Two of this part, face to face, form the closing bar of a clip-on current sensor: 60,000 a year.

Datum: bar centre x = 0, underside y = 26, outer face z = 0, joint with its twin z = 11.8.

- Inside floats a steel bar, 75 x 8 x 11.4, centred on the joint. Shut, it lies at y = 30.5 to 38.5; open, it drops 2.4.
- Two springs, 6 in diameter, push it down at x = ±22 with 5 N each. They are 6.1 long when shut and need seats at y = 44.6.
- Two 13.4 square sleeves enter from below at x = ±31.5, up to y = 30.
- The sensor's ears lie at z = -0.2 and reach x = ±60.5. Their 4 mm studs at (±56.3, 25.5) reach z = 1 on their axis; the tops slope by 6°, up to z = 1.2 on the outer side. Either end must latch there, release under 20 N of finger force, and serve as the pivot.

Dry, 60 °C, 600 V, UL 94 V-0.

Bending latches decide the material: PC V0, which is tough enough to flex each time the bar is opened. It is injection moulded. A peg on one side and a socket on the other let two identical parts join, so one mould makes both. A 0.3 mm ridge round half the rim melts in the weld.

Each end has a tab with a 4.6 mm eye for the stud. The tab is 1.2 mm thick between root and eye, about 1.75 mm round the eye and 1.65 mm at its edge. Bent by 8°, it moves 9.3 x tan 8° = 1.3 mm at the stud, which clears the 1 mm of engagement. The 20 N decide the 1.2 mm: as a cantilever 11 wide, 2 thick and 9.3 long, at 2300 MPa, the tab would take 3 x 2300 x 7.33 / 9.3³ = 63 N at the stud to lift 1 mm, and still over 20 N if flexing at the root halved that. Level with the stud, it is now 1.2 thick for the first 4 mm and about 1.8 beyond, and takes 3 x 2300 / ((9.3³ - 5.3³) / 1.58 + 5.3³ / 5.35) = 16 N to lift 1 mm, where it comes free. The whole 1.3 mm would take 20 N, less what flexing at the root saves. It is thinned from its inner side only, and stays thicker round the eye, where the stud reaches z = 1.2, and at the ramp, which takes up to 1.2 mm off the outer side. The bar's corner is cut back beside the root to spread the bending. A 14° ramp below the eye rides up the stud on closing.

The mouths for the sleeves have about 0.3 mm of play a side in x and flare outward there at 27°, so they find the sleeves. Ribs guide the steel bar with 0.5 mm of play on its flat side. The spring seats stand 4 mm above the rim and back the whole spring while the bar is still open.

CAD program (CadQuery, mm):

```python
"""Bar half. Two alike make the bar: the peg of each enters the socket of the other, and its ridge meets the other's plain rim."""

import cadquery as cq
from math import cos, radians, sin, tan

DEPTH = 29
WALL = 2.5
DRAFT = 1
MID = DEPTH / 2
FIT, PLAY, LOOSE = 0.1, 0.2, 0.4
STEP = 0.5  # walls that stand on an ear or a tab lean inward, and so step back at the seam
EAR_X = 60.7
WINDOW_Y1 = 26
RIB = 1.2
RIB_DRAFT = 0.5
RIB_LEAD = 0.7
LIP_W = 1
DIRECTOR_W = 0.7
DIRECTOR_H = 0.3
BAR_X, BAR_Y, BAR_WALL, BAR_EDGE_R = 47, 48, 2, 0.8
BAR_HALF = MID - WALL - PLAY
TAB_T, TAB_TAPER, TAB_Y, LOBE_Y, ROOT_R = 2, 1.5, 37, 17.4, 0.6  # past its neck a tab thins outward, from TAB_T at BAR_X
NECK_T, NECK_X, NECK_Y = 1.2, 50.2, 22.6  # between root and eye a tab is thin, for release under 20 N; the neck ends at this point on its lower edge, above the ramp
HEEL_X, HEEL_Y = 40.5, 30.5  # the bar's lower corner beside a tab is cut well back, which spreads the bending at the tab's root
HEEL = [(HEEL_X, WINDOW_Y1, 0), (BAR_X, HEEL_Y, 4)]
BACK = [(32, BAR_Y, 4)]
TAB = [(BAR_X, WINDOW_Y1, 8), (EAR_X, 11.3, 4), (EAR_X, TAB_Y, 5)]
# the slope from the back meets the tab's edge at BAR_X + STEP, and runs on into the tab
SLOPE = [((4 * (BAR_X + STEP) - BACK[0][0]) / 3, (4 * TAB_Y - BAR_Y) / 3, 0)] + BACK
BAR = HEEL + [(BAR_X, TAB_Y, 0)] + BACK
STUD_X = 56.3
STUD_Y = 25.5
EYE_D = 4.6
CATCH = 1
LOBE_RAMP = 14
MOUTH_PLAY = 0.6
LEAD_IN = 27
PEG_X, PEG_Y, PEG_D, PEG_H, BOSS_D = 41, 33.5, 2.4, 2.5, 4.8
LEG_X = 31.5
POLE_Y = 30.5
CORE_BAR_L, CORE_BAR_W, CORE_BAR_STACK, GUIDE_PLAY, LIFT = 75, 8, 11.4, 0.5, 1
SPRING_X = 22
SPRING_D = 6
SPRING_Y, SEAT_Y, SEAT_H, SEAT_PITCH = POLE_Y + CORE_BAR_W, BAR_Y - BAR_WALL - PLAY - RIB, 4, 1.5
BARREL = 13.4
SIDES = (-1, 1)


def outline(corners, inset=0, mirrored=True):
    """A polygon with rounded corners, completed about the y axis."""
    if mirrored:
        corners = corners + [(-x, y, r) for x, y, r in reversed(corners)]
    plan = cq.Sketch().polygon([(x, y) for x, y, r in corners + corners[:1]])
    for x, y, r in corners:
        if r:
            plan = plan.vertices(cq.selectors.NearestToPointSelector((x, y, 0))).fillet(r).reset()
    if inset:
        plan = plan.wires().offset(-inset, mode="i").reset()
    return plan


def drafted(plan, start, end, angle=DRAFT):
    """A prism that narrows from z = start to z = end."""
    return cq.Workplane(origin=(0, 0, start)).placeSketch(plan).extrude(end - start, taper=angle)


def trim(body, origin, normal):
    """The part of a body that lies on the side of a plane to which the normal points."""
    return body.cut(cq.Workplane(cq.Plane(origin=origin, normal=normal)).rect(300, 300).extrude(-100))


def pair(body, x):
    return body.translate((-x, 0, 0)).union(body.translate((x, 0, 0)))


def rib(y0, y1, top, floor, width=RIB, lead=0):
    """A rib along y that thickens toward the floor, with a lead-in at its end y0."""
    grow = (top - floor) * tan(radians(RIB_DRAFT))
    body = (
        cq.Workplane(origin=(0, (y0 + y1) / 2, floor))
        .rect(width + 2 * grow, abs(y1 - y0) + 2 * grow)
        .extrude(top - floor, taper=RIB_DRAFT)
    )
    if lead:
        body = body.edges(cq.selectors.NearestToPointSelector((0, y0, top))).chamfer(lead)
    return body


def leg_openings(y, depth, play, flare=0):
    """Two notches for the bobbins' sleeves, in a half whose middle plane is at z = 0. They have their play at y, and flare toward -y."""
    grow = (depth + WALL) * tan(radians(DRAFT))  # the notches are drawn at their wide end
    half, spread = BARREL / 2 + play + grow / cos(radians(flare)), tan(radians(flare))
    corners = [(half - dy * spread, y + dy, 0) for dy in (-WALL - STEP - grow, STEP + grow)]
    return pair(drafted(outline(corners), WALL, -depth), LEG_X)


def director(rim, inset, base):
    """The energy director of a weld: a ridge round the rim, which melts."""
    inner = drafted(outline(rim, inset + DIRECTOR_W - DIRECTOR_H), base + DIRECTOR_H, base, 45)
    return drafted(outline(rim, inset), base, base + DIRECTOR_H, 45).cut(inner)


def tab_room():
    """The open room over a tab, into which it bends."""
    far, taper = BAR_X + 40, radians(TAB_TAPER)
    x, y = 2 * HEEL_X - BAR_X, 2 * WINDOW_Y1 - HEEL_Y
    corners = [(x, y, 0), (x, 0, 0), (far, 0, 0), (far, far, 0), (BAR_X, far, 0), HEEL[1]]
    room = drafted(outline(corners, mirrored=False), BAR_HALF, 0)
    room = trim(room, (BAR_X, 0, NECK_T), (0, 0, 1))
    room = (
        room.faces("<Z")
        .edges()
        .filter(lambda e: e.Center().x < BAR_X + 1 and e.Center().y > y)
        .fillet(ROOT_R)
    )
    # round the eye and at the ramp the tab is thicker; a slope leads up to there from the neck
    thick = cq.Workplane(origin=(BAR_X, 0, 0)).rect(far, 2 * far, centered=(False, True)).extrude(2 * TAB_T)
    thick = trim(thick, (BAR_X, 0, TAB_T), (-sin(taper), 0, -cos(taper)))
    return room.cut(trim(thick, (NECK_X, NECK_Y, NECK_T), (4, -1, -4)))


part = drafted(outline(TAB), BAR_HALF, 0).union(drafted(outline(SLOPE), BAR_HALF, 0))
part = part.faces("<Z").edges().fillet(BAR_EDGE_R)
room = tab_room()
part = part.cut(room).cut(room.mirror("YZ"))
part = part.cut(
    cq.Workplane().pushPoints([(side * STUD_X, STUD_Y) for side in SIDES]).circle(EYE_D / 2).extrude(BAR_HALF)
)
ramp = radians(LOBE_RAMP)  # the lobes ride up on to the studs, also with the bar against the ears on one side
part = trim(part, (0, LOBE_Y, CATCH + PLAY + FIT), (0, sin(ramp), cos(ramp)))
part = part.cut(drafted(outline(BAR, BAR_WALL), BAR_HALF, BAR_WALL))
# the two half ridges overlap in the middle
part = part.union(trim(director(BAR, STEP + FIT, BAR_HALF), (-LIP_W, 0, 0), (1, 0, 0)))
part = part.cut(
    leg_openings(WINDOW_Y1 + BAR_WALL, BARREL / 2 + MOUTH_PLAY, PLAY, LEAD_IN).translate((0, 0, BAR_HALF))
)

# guides for the core bar, pockets for the springs, peg and socket
stop, back, top = SPRING_Y + LIFT, BAR_Y - BAR_WALL / 2, BAR_HALF - PLAY
# the middle ribs end short of the seats, and let the other half's finger pass
guide = rib(WINDOW_Y1 + BAR_WALL / 2, SEAT_Y - RIB, BAR_HALF - CORE_BAR_STACK / 2 - GUIDE_PLAY, BAR_WALL)
part = part.union(pair(guide, SPRING_X))
part = part.union(pair(rib(stop, SEAT_Y - RIB, top - SPRING_D / 2, BAR_WALL), SPRING_X))
part = part.union(pair(pair(rib(stop, back, top, BAR_WALL), (SPRING_D + RIB) / 2 + PLAY), SPRING_X))

# the springs' seats stand above the rim and back their whole ends in the open half: a finger, and a fork that takes the other half's
for x in [SPRING_X] + [side * SEAT_PITCH - SPRING_X for side in SIDES]:
    part = part.union(rib(SEAT_Y, SEAT_Y + RIB, BAR_HALF + SEAT_H, BAR_WALL, lead=RIB_LEAD).translate((x, 0, 0)))
    part = part.union(rib(SEAT_Y + STEP, back, top, BAR_WALL).translate((x, 0, 0)))

end_stop = rib(CORE_BAR_L / 2 + LOOSE, BAR_X - BAR_WALL / 2, top, BAR_WALL, lead=STEP)
for side in SIDES:
    part = part.union(end_stop.rotate((0, 0, 0), (0, 0, 1), side * 90).translate((0, PEG_Y, 0)))

part = part.union(
    cq.Workplane(origin=(-PEG_X, PEG_Y, BAR_WALL)).circle(BOSS_D / 2).extrude(BAR_HALF - BAR_WALL, taper=RIB_DRAFT)
)
part = part.cut(
    cq.Workplane(
        obj=cq.Solid.makeCone(
            PEG_D / 2, PEG_D / 2 + FIT, BAR_HALF - BAR_WALL, cq.Vector(-PEG_X, PEG_Y, BAR_WALL)
        )
    )
)
part = part.union(
    cq.Workplane(
        obj=cq.Solid.makeCone(
            PEG_D / 2 + FIT, (PEG_D - FIT) / 2, BAR_HALF - BAR_WALL + PEG_H, cq.Vector(PEG_X, PEG_Y, BAR_WALL)
        )
    )
)

result = part
```
